Four of these go on each off-road robot, 4,000 a year, to join a glued tyre to a drive hexagon. From the wheel's mid-plane, outward positive, the hexagon is 11.9 mm across flats and runs from -13 to its end face at -5, where an M4 x 10 cap screw with a 9 mm washer, put in from outside, holds the wheel. The tyre's two beads have a 59.1 mm bore, are 3.9 mm wide and have their outer flanks at ±24.95, a foam core of 55.1 mm bore bears on the middle 36 mm, and nothing should stand out past the tyre's sides at ±30; the wheel takes 34 N of weight, 2.5 N·m, and 20 N sideways at a radius of 65 mm.

At 4,000 a year a mould pays, and ABS is tough enough for knocks and takes lacquer well. The two halves open along the axle, and two slides form the bead grooves, which are 59 mm across at the floor and 4 mm wide. The 54 mm width stays inside the tyre's sides.

Six spokes run from the outer lip down to the hub, each backed by a rib about 2 mm thick, so that they are stiff without thick sections that would sink. They merge round the hub, with crotches rounded to 3 mm, because the torque's bending is highest there.

The screw sits in a 9.6 mm well and clamps a 3 mm web against the hexagon's end. Behind the web, the socket is 12.1 mm across flats at its floor and 7 mm deep, 1 mm less than the hexagon, so the web seats first. The sprue feeds this web and is drilled out as the 4.5 mm screw hole. The six small nuts are decoration.

The model, in CadQuery:

```python
"""Rim."""

from math import radians, tan
import cadquery as cq

M4_CLEAR = 4.5
HEX = 12
LEAD_IN = 0.5
RIM_D, RIM_W, LIP_T = 63.5, 54, 2
LIP_R, LEDGE_R, LEDGE_DEPTH = 28, 25.2, 3.5
SEAT_R, SEAT_W, RIB_R, RIB_T, BARREL_R = 29.5, 4, 31, 1.5, 27.5
PARTING_DEPTH, DRAFT, RIM_FILLET = 4.8, 1, 0.5
SPOKES, SPOKE_W, SPOKE_ROOT_W = 6, 7.4, 6
SPOKE_FACE = ((LIP_R + 0.5, 0.3), (24, 1.5), (20.5, 4), (6, 23.7))  # radius, depth
CROTCH_R, CROTCH_FILLET = 12, 3  # round the hub the spokes run into each other
SPOKE_BACK = ((LEDGE_R, PARTING_DEPTH), (22.5, 6), (9, 25.5))
KEEL = ((8.4, 23.5), (22, 4.8), (26.2, 4.6), (26.2, 8.5), (8.4, 33))  # a rib behind each spoke
KEEL_T = 2.3
HUB_R, HUB_DEPTH, WELL_D, WELL_DEPTH = 8.9, 21.5, 9.6, 29
NUT_R, NUT_AF, NUT_H, NUT_POCKET = 7.1, 2.6, 2, 4.8
WEB_T, SOCKET_L, SOCKET_AF, SOCKET_DRAFT = 3, 7, HEX + 0.1, 0.6
SOCKET_Z = RIM_W / 2 - WELL_DEPTH - WEB_T


def on_rim(points):
    """Radius and depth as radius and z."""
    return [(r, RIM_W / 2 - depth) for r, depth in points]


def revolved(points):
    """A ring round the z axis, from the radius and depth of its section."""
    return cq.Workplane("XZ").polyline(on_rim(points)).close().revolve(360, (0, 0, 0), (0, 1, 0))


SLOPE = tan(radians(DRAFT))
RIM_GROOVE = ((RIM_D / 2, LIP_T - 0.1), (SEAT_R, LIP_T), (SEAT_R, LIP_T + SEAT_W), (RIB_R, LIP_T + SEAT_W + 0.1), (RIB_R, LIP_T + SEAT_W + RIB_T), (BARREL_R, LIP_T + SEAT_W + RIB_T + 0.3))
RIM_PARTING = LIP_T / 2  # depth at which the slides begin, from either face


def make_rim():
    socket_end = WELL_DEPTH + WEB_T + SOCKET_L
    inner_ledge = RIM_W - 2 * LEDGE_DEPTH
    root, tip, heel = SPOKE_FACE[-1][0], SPOKE_FACE[0][0], SPOKE_BACK[-1][1]
    sector = RIM_D * tan(radians(180 / SPOKES))

    # what lies over a spoke's three flat facets, half way to its neighbours
    facets = (
        cq.Workplane("XZ")
        .polyline(on_rim([*SPOKE_FACE, (root, -1), (tip, -1)]))
        .close()
        .extrude(tip, both=True)
        .intersect(cq.Workplane("XY").polyline([(0, 0), (RIM_D, -sector), (RIM_D, sector)]).close().extrude(RIM_W))
        .val()
    )

    star = (
        cq.Sketch()
        .parray(0, 0, 360, SPOKES)
        .polygon([
            (root + 1, -SPOKE_ROOT_W / 2), (RIB_R, -SPOKE_W / 2), (RIB_R, SPOKE_W / 2), (root + 1, SPOKE_ROOT_W / 2),
            (root + 1, -SPOKE_ROOT_W / 2),
        ])
        .reset()
        .circle(CROTCH_R)
        .clean()
        .vertices()
        .filter(lambda v: round(v.Center().Length, 2) == CROTCH_R)
        .fillet(CROTCH_FILLET)
        .reset()
    )
    spokes = (
        revolved([(tip - 0.2, 0), (root + 1, 0), (root + 1, heel), *reversed(SPOKE_BACK), (tip - 0.2, PARTING_DEPTH)])
        .rotate((0, 0, 0), (0, 0, 1), 180 / SPOKES)  # their back is turned, like the mould's parting
        .intersect(
            cq.Workplane("XY", origin=(0, 0, RIM_W / 2 - WELL_DEPTH))
            .placeSketch(star)
            .extrude(WELL_DEPTH, taper=DRAFT)
        )
        .cut(cq.Workplane("XY").polarArray(0, 0, 360, SPOKES).eachpoint(lambda loc: facets.moved(loc), True))
    )

    keels = (
        revolved(KEEL)
        .rotate((0, 0, 0), (0, 0, 1), 180 / SPOKES)
        .intersect(
            cq.Workplane("XY", origin=(0, 0, RIM_W / 2))
            .polarArray((root + RIB_R) / 2 - 1, 0, 360, SPOKES)
            .rect(RIB_R - root, KEEL_T)
            .extrude(-socket_end, taper=SOCKET_DRAFT)
        )
    )

    barrel = on_rim([  # barrel with its two bead grooves
        (LEDGE_R, PARTING_DEPTH), (LEDGE_R + 0.1, LEDGE_DEPTH + 0.8), (LEDGE_R + 0.7, LEDGE_DEPTH + 0.2), (LIP_R - 0.4, LEDGE_DEPTH), (LIP_R - 0.2, 0.6), (LIP_R + 0.4, 0),
        (RIM_D / 2 - 0.5, 0), (RIM_D / 2, RIM_PARTING), *RIM_GROOVE, *[(r, RIM_W - depth) for r, depth in reversed(RIM_GROOVE)], (RIM_D / 2, RIM_W - RIM_PARTING), (RIM_D / 2 - 0.5, RIM_W),
        (LIP_R, RIM_W), (LIP_R - 0.4, RIM_W - LEDGE_DEPTH), (LEDGE_R + SLOPE * (inner_ledge - PARTING_DEPTH), inner_ledge),
    ])
    section = (
        cq.Sketch()
        .polygon([*barrel, barrel[0]])
        .vertices()
        .filter(lambda v: round(v.Center().x, 2) in (SEAT_R, BARREL_R, LIP_R - 0.4))
        .fillet(RIM_FILLET)
        .reset()
    )
    hub = revolved([  # hub with the well of the wheel screw
        (WELL_D / 2 + 0.2, HUB_DEPTH), (HUB_R, HUB_DEPTH), SPOKE_BACK[-1], (HUB_R - 0.2, socket_end), (M4_CLEAR / 2, socket_end), (M4_CLEAR / 2, WELL_DEPTH), (WELL_D / 2, WELL_DEPTH),
    ])
    rim = (
        cq.Workplane("XZ")
        .placeSketch(section)
        .revolve(360, (0, 0, 0), (0, 1, 0))
        .union(hub)
        .union(spokes)
        .union(keels)
    )

    nut_places = cq.Workplane("XY", origin=(0, 0, RIM_W / 2 - HUB_DEPTH)).polarArray(NUT_R, 0, 360, SPOKES)
    pocket = cq.Solid.makeCone(NUT_POCKET / 2, NUT_POCKET / 2 + 2 * SLOPE * HUB_DEPTH, HUB_DEPTH)
    nut = (  # dummy wheel nuts
        cq.Workplane("XY")
        .polygon(6, NUT_AF, circumscribed=True)
        .extrude(NUT_H, taper=2 * DRAFT)
        .val()
    )
    rim = rim.cut(nut_places.eachpoint(lambda loc: pocket.moved(loc), True))
    rim = rim.union(nut_places.eachpoint(lambda loc: nut.moved(loc), True))

    mouth = cq.Workplane("XY", origin=(0, 0, SOCKET_Z - SOCKET_L)).transformed(rotate=(0, 0, 30))
    socket = mouth.polygon(
        6, SOCKET_AF + 2 * SOCKET_L * tan(radians(SOCKET_DRAFT)), circumscribed=True
    ).extrude(SOCKET_L, taper=SOCKET_DRAFT)
    lead_in = mouth.polygon(6, SOCKET_AF + 2 * LEAD_IN, circumscribed=True).extrude(2 * LEAD_IN, taper=45)
    return rim.cut(socket).cut(lead_in)


result = make_rim()
```
